First gear of a servo's train, on the motor's shaft. It drives a 54-tooth wheel at 6:1: module 0.3, 20 degrees, profile shift -0.5, tip 16.5 mm, centres 9.45 mm apart.

Measured from the shoulder on the motor's shaft, the wheel's teeth run from 0.2 to 1.2 mm. The shaft beyond the shoulder is 1.5 mm in diameter and 1.2 long, with a flat 0.2 deep. The rotor can't take a pressing force. A bore of 4 mm surrounds the pinion, closed 1.5 mm from the shoulder.

Torque is 12.4 mN m in a stall, speed up to 32,000 rpm. Greased, indoors. We need 3,000 a year.

6:1 on 54 teeth means nine teeth, and nine would be undercut by a standard hob. A profile shift of +0.5 avoids that (17 - 9 over 17 asks for 0.47) and, with the wheel's -0.5, keeps the centres at 9.45.

So much shift makes the teeth pointed. At full height, 3.6 mm across, the tips would be 0.03 wide. Turned to 3.45 they keep 0.17, and they clear the 4 mm bore.

The hole is 1.52 with a matching flat. It slips on by hand and is held by retaining compound, and the flat carries the torque. Between hole and tooth root, 2.25 across, 0.36 mm of steel remains. The tooth load is only 12.4 / 1.35 = 9 N, so 42CrMo4 in its toughened state will do, hobbed from turned bar.

The length of 1.3 overlaps the wheel's face at both ends.

The part in FreeCAD (millimetres):

```python
"""Motor pinion."""

import math
import FreeCAD as App
import Part
from FreeCAD import Vector


class Gear:
    def __init__(self, module, teeth, shift, tip):
        self.module = module
        self.teeth = teeth
        self.shift = shift
        self.tip = tip


PRESSURE_ANGLE = 20
MOTOR_PINION = Gear(0.3, 9, 0.5, 3.45)
BACKLASH = 0.01  # taken off each gear's teeth
MOTOR_PINION_L = 1.3
MOTOR_SHAFT_D = 1.5
MOTOR_FLAT, BOND_GAP = 0.2, 0.02  # the pinion slips on the shaft's flat, down to its shoulder, with retaining compound


def root_d(gear):
    return gear.module * (gear.teeth - 2.5 + 2 * gear.shift)


def tooth_flanks(gear):
    """For each tooth, its rising and its falling involute flank as points; the first tooth lies on +x."""
    angle = math.radians(PRESSURE_ANGLE)
    pitch_r = gear.module * gear.teeth / 2
    base_r = pitch_r * math.cos(angle)
    thick = gear.module * (math.pi / 2 + 2 * gear.shift * math.tan(angle)) - BACKLASH

    def half(r):
        roll = math.acos(min(base_r / r, 1))
        return thick / (2 * pitch_r) + math.tan(angle) - angle - math.tan(roll) + roll

    root, tip = root_d(gear) / 2, gear.tip / 2
    start = max(root, base_r)
    radii = [root] * (start > root) + [start + (tip - start) * (k / 4) ** 2 for k in range(5)]
    turns = [math.tau * k / gear.teeth for k in range(gear.teeth)]
    return [[[Vector(r * math.cos(t + side * half(r)), r * math.sin(t + side * half(r)), 0) for r in radii] for side in (-1, 1)] for t in turns]


def toothed(gear, length):
    teeth = tooth_flanks(gear)
    edges = []
    for (rising, falling), (following, _) in zip(teeth, teeth[1:] + teeth[:1]):
        for flank in (rising, falling):
            if len(flank) > 5:
                edges.append(Part.LineSegment(flank[0], flank[1]).toShape())
            curve = Part.BSplineCurve()
            curve.interpolate(flank[-5:])
            edges.append(curve.toShape())
        for a, b, d in ((rising[-1], falling[-1], gear.tip), (falling[0], following[0], root_d(gear))):
            edges.append(Part.Arc(a, (a + b).normalize() * (d / 2), b).toShape())
    outline = Part.Wire(Part.sortEdges(edges)[0])
    return Part.Face(outline).extrude(Vector(0, 0, length))


def flatted(length, gap=0.0):
    """The end of the motor's shaft, its flat toward +x; with a gap, the pinion's hole."""
    radius = (MOTOR_SHAFT_D + gap) / 2
    flat = Part.makeBox(MOTOR_SHAFT_D, 2 * MOTOR_SHAFT_D, length, Vector(radius - MOTOR_FLAT, -MOTOR_SHAFT_D, 0))
    return Part.makeCylinder(radius, length).cut(flat)


pinion = toothed(MOTOR_PINION, MOTOR_PINION_L).cut(flatted(MOTOR_PINION_L, BOND_GAP))

result = pinion
Part.show(result)
```
